Sixty times a year we need the hollow column between a robot's floor plate and the deck that carries its turning axis. Measured from the column's axis and underside, the floor plate brings eight M8 screws on a 294 mm circle from 22.5° and two 8 mm dowels, 12 mm high, at (0, ±147); the deck, 303.7 mm across and 24 mm thick, ends flush at height 256 and brings twelve M6 screws on a 289 mm circle from 15° and a slip hole at (144.5, 0) for a 6 mm dowel, which the column grips 10 mm deep. Two flat panels, 116 × 200 mm, centred 126 mm up, face −x and +y, each with six M4 screws at ±51 across and −86, 0 and 86 in height, and hands and a 35 × 86 mm connector must pass behind them; hard stops put 1.6 kN m of tipping and 1.4 kN m of twist on the column.

The column is round, hollow and lightly stressed, so I saw it from aluminium tube and mill it; a casting would need a pattern for 60 a year. At 312 mm outside with an 18 mm wall, the whole tube has a section modulus of 1.16 million mm³, and 1.6 kN m puts only 1.4 MPa on it. That leaves room for two large windows.

The wall is set by the threads. A seat 304 mm wide and 24 mm deep leaves a 14 mm ledge for the deck's M6 threads, and the M8 threads enter the foot.

Each panel lies on a flat milled 12 mm into the outside. The flat is 120 mm wide, enough for the 116 mm panel, and still leaves 6 mm of wall at its middle. At the screws, 51 mm to the side, the wall is nearly 16 mm, so the M4 threads can be 9 mm deep. The windows are 84 × 180 mm with 11 mm corners.

The model, in CadQuery:

```python
"""Drum."""

import math
import cadquery as cq

PITCH = {3: 0.5, 4: 0.7, 5: 0.8, 6: 1, 8: 1.25, 10: 1.5, 16: 2}
CORE = {3: 2.5, 4: 3.3, 5: 4.2, 6: 5, 8: 6.8}
LEAD = 0.5  # lead-in chamfer of the deck's seat


def sin(a):
    return math.sin(math.radians(a))


def cos(a):
    return math.cos(math.radians(a))


def ring(d, count, start=0):
    return [(d / 2 * cos(start + 360 * k / count), d / 2 * sin(start + 360 * k / count)) for k in range(count)]


def grid(us, vs):
    return [(u, v) for u in us for v in vs]


def both(size):
    return -size, size


def pressed(d):
    """The reamed hole that grips a pin."""
    return d - round(0.002 * d + 0.008, 2)


DRUM_D, DRUM_H, DRUM_FOOT_EDGE = 312, 256, 1
DRUM_WALL = 18
DRUM_SCREWS, DRUM_DOWELS, DRUM_DOWEL_HOLE = ring(DRUM_D - DRUM_WALL, 8, 22.5), ring(DRUM_D - DRUM_WALL, 2, 90), 8.2
DECK_D = 304
DECK_T = 24
DECK_SCREWS = ring(289, 12, 15)
DECK_DOWEL = (144.5, 0)
PANEL_X = -144
PANEL_Z = 126
PANEL_H = 200
HATCH_TURN = -90  # from the panel that faces -x to the one that faces +y
PANEL_WINDOW, PANEL_SCREWS = (84, 180, 11), grid(both(51), (-86, 0, 86))


def hole(body, frame, points, d, depth):
    return body.copyWorkplane(frame).pushPoints(points).hole(d, depth)


def tapped(body, frame, points, m, depth):
    """A blind thread, drilled 2.5 pitches deeper."""
    body = hole(body, frame, points, m, depth)
    return hole(body, frame, points, CORE[m], depth + 2.5 * PITCH[m])


outer, bore, seat_r = DRUM_D / 2, DRUM_D / 2 - DRUM_WALL, DECK_D / 2
drum = (
    cq.Workplane("XZ")
    .polyline([
        (bore, 0),
        (outer - DRUM_FOOT_EDGE, 0),
        (outer, DRUM_FOOT_EDGE),
        (outer, DRUM_H),
        (seat_r + LEAD, DRUM_H),
        (seat_r, DRUM_H - LEAD),
        (seat_r, DRUM_H - DECK_T),
        (bore, DRUM_H - DECK_T),
    ])
    .close()
    .revolve(360, (0, 0, 0), (0, 1, 0))
)

deck = cq.Workplane("XY", origin=(0, 0, DRUM_H - DECK_T))
foot = cq.Workplane(cq.Plane((0, 0, 0), (1, 0, 0), (0, 0, -1)))
drum = tapped(drum, deck, DECK_SCREWS, 6, 15)
drum = tapped(drum, foot, DRUM_SCREWS, 8, 17)
drum = hole(drum, foot, DRUM_DOWELS, DRUM_DOWEL_HOLE, 14)
drum = hole(drum, deck, [DECK_DOWEL], pressed(6), 11)

window_w, window_h, corner = PANEL_WINDOW
for turn in (0, HATCH_TURN):
    seat = cq.Workplane(
        cq.Plane(
            (PANEL_X * cos(turn), PANEL_X * sin(turn), PANEL_Z),
            (sin(turn), -cos(turn), 0),
            (-cos(turn), -sin(turn), 0),
        )
    )
    drum = drum.copyWorkplane(seat).rect(DRUM_D, PANEL_H + 4).cutBlind(DRUM_WALL)
    drum = (
        drum.copyWorkplane(seat)
        .rect(window_w - 2 * corner, window_h - 2 * corner)
        .offset2D(corner)
        .cutBlind(-2 * DRUM_WALL)
    )
    drum = tapped(drum, seat, PANEL_SCREWS, 4, 9)

result = drum
```
